- Closes the tail of a telescope tube and carries its main mirror: 203 mm across, 2.35 kg. Owners take it out to clean the mirror, again and again.
- Datum: tube axis. The tube is paper with a 254 mm bore.
- Four M4 × 35 screws come in through the wall, 90° apart, each with a 1 mm washer outside the 264 mm tube.
- Three M10 bolts, evenly spaced on a 70 mm radius, push the mirror forward. Each runs in a steel tee nut on the mirror side: flange 38 × 2 mm, barrel 12 mm across and 11 mm long, three 4 × 16 mm screws on a 13 mm radius.
- Night air must get past to cool the mirror.
- Dew; 50 a year.

It has to hold firmly, come out often and still let air by. A 203.2 mm square with its corners trimmed to a 126.8 mm radius does all three: the corners fit the bore with 0.2 mm to spare, and the straight sides leave four gaps up to 25 mm deep, about 100 cm² in all.

I rout it from 18 mm plywood and varnish it. Wood screws in its edge would wear loose, so each M4 screw runs into a steel cross dowel. The dowel's 10.2 mm hole lies 20 mm in from the corner and is 15 mm deep, which centres a 12 mm dowel in the thickness. A 5 mm hole, drilled 35 mm in from the edge, leads the screw there.

The tee nuts sit in 12.5 mm through holes, with 2.8 mm pilots 14.5 mm deep for their screws.

The model, in FreeCAD:

```python
"""Tailgate."""

import math

import FreeCAD as App
import Part
from FreeCAD import Vector

INCH = 25.4
PLY = 18  # plywood sold as 3/4 in
PILOT = 2.8
TEE_NUT_SCREW = 16
TUBE_BORE = 10 * INCH
BORE_R = TUBE_BORE / 2
CORNERS = (45, 135, 225, 315)
TAILGATE, TAILGATE_R = 8 * INCH, BORE_R - 0.2
CROSS_L = 12
CROSS_HOLE = 10.2
CROSS_IN = 20
CROSS_DEPTH, CORNER_HOLE, CORNER_DEPTH = (PLY + CROSS_L) / 2, 5, 35


def polar(r, angle):
    return r * math.cos(math.radians(angle)), r * math.sin(math.radians(angle))


CROSS_DOWELS = [polar(TAILGATE_R - CROSS_IN, a) for a in CORNERS]
ADJUSTER_R = 70
ADJUSTERS = [polar(ADJUSTER_R, a) for a in (-90, 30, 150)]
TEE_NUT_HOLE = 12.5
TEE_NUT_T = 2
TEE_NUT_SCREWS = [polar(13, a) for a in (0, 120, 240)]
TEE_NUT_PILOTS = [(x + u, y + v) for x, y in ADJUSTERS for u, v in TEE_NUT_SCREWS]


def outward(angle, r, z=0):
    """A place at radius r whose z points away from the axis; its x points to the tail."""
    x_dir = Vector(0, 0, -1)
    z_dir = Vector(*polar(1, angle), 0)
    rotation = App.Rotation(x_dir, z_dir.cross(x_dir), z_dir, "ZXY")
    return App.Placement(Vector(*polar(r, angle), z), rotation)


def pilot_depth(screw, through):
    return screw - through + 0.5


def drill(shape, points, diameter, depth):
    """Drill holes down from the top of the plywood."""
    for x, y in points:
        shape = shape.cut(Part.makeCylinder(diameter / 2, depth, Vector(x, y, PLY - depth)))
    return shape


CORNER_HOLES = [outward(a, TAILGATE_R, PLY / 2) for a in CORNERS]

gate = Part.makeBox(
    TAILGATE, TAILGATE, PLY, Vector(-TAILGATE / 2, -TAILGATE / 2, 0)
).common(Part.makeCylinder(TAILGATE_R, PLY))
gate = drill(gate, ADJUSTERS, TEE_NUT_HOLE, PLY)
gate = drill(gate, TEE_NUT_PILOTS, PILOT, pilot_depth(TEE_NUT_SCREW, TEE_NUT_T))
gate = drill(gate, CROSS_DOWELS, CROSS_HOLE, CROSS_DEPTH)
for place in CORNER_HOLES:
    hole = Part.makeCylinder(CORNER_HOLE / 2, CORNER_DEPTH, Vector(0, 0, -CORNER_DEPTH))
    hole.Placement = place
    gate = gate.cut(hole)

result = gate
Part.show(result)
```
